End wall of a welded gas tank for switchgear, the same at left and right. y runs back from the unit's front, z up from the floor.

- Closes this outline: front at y 240 above z 940 and at y 380 below; underside z 740; roof's upper face z 1628; the back sheet lies on it at y 737.
- SF6 must stay in for 30 years. Hot gas reaches 0.055 MPa. At 0.2 MPa a disc bursts; the wall may then bulge once, but not tear.
- Three stiffeners, 60 mm wide, cross its inside at z 1020, 1225 and 1425.
- The frame's wall stands 7 mm outside the tank's inner face. A 5 mm sealing strip in between must be squeezed.
- The finished unit, up to 650 kg, is lifted by its two tank ends, with slings pulling straight up. If only two of four points carry, each takes 3.2 kN.
- Nothing above z 1690.
- 600 a year.

A flat plate does the closing and the lifting. It is 3 mm stainless 304, which welds gas-tight to the other walls, and the laser cuts the stepped outline.

The largest free field lies between the floor and the lowest stiffener, 247 mm high. With hot gas its stress is at most 0.055 × 247² / (2 × 3²) = 186 MPa, just under yield. At 0.2 MPa it yields and bulges, which is allowed once. The thickness also leaves 4 mm to the frame, so the 5 mm strip is squeezed by 1 mm.

For lifting, the plate runs on 56 mm above the roof, to z 1684. Two holes of 30 mm take a 1 t shackle each, with 19 mm of steel above, and the slings hang on the shackles. No sling may be threaded through a hole itself: the 3 mm edge would cut it under load. If 3.2 kN hang on one hole, the shear there is 3200 / (2 × 19 × 3) = 28 MPa. No lifting eyes need to be welded on. The two upper corners are rounded to 20 mm.

The part in CadQuery (millimetres):

```python
"""Tank end."""

import cadquery as cq

TOP = 1630
WIREWAY_H = 60
TANK_T = 3
TANK_Y, STEP_Y, TANK_BACK = 240, 380, 737
TANK_Z = 740
STEP_Z = 940

top = TOP + WIREWAY_H - 6
end = (
    cq.Workplane("YZ")
    .polyline([(TANK_Y, top), (TANK_Y, STEP_Z), (STEP_Y, STEP_Z), (STEP_Y, TANK_Z), (TANK_BACK, TANK_Z), (TANK_BACK, top)])
    .close()
    .extrude(TANK_T)
    .edges("|X")
    .edges(">Z")
    .fillet(20)
)
holes = (
    cq.Workplane("YZ")
    .pushPoints([(TANK_Y + 45, top - 34), (TANK_BACK - 135, top - 34)])
    .circle(30 / 2)
    .extrude(TANK_T)
)  # lifting holes

result = end.cut(holes)
```
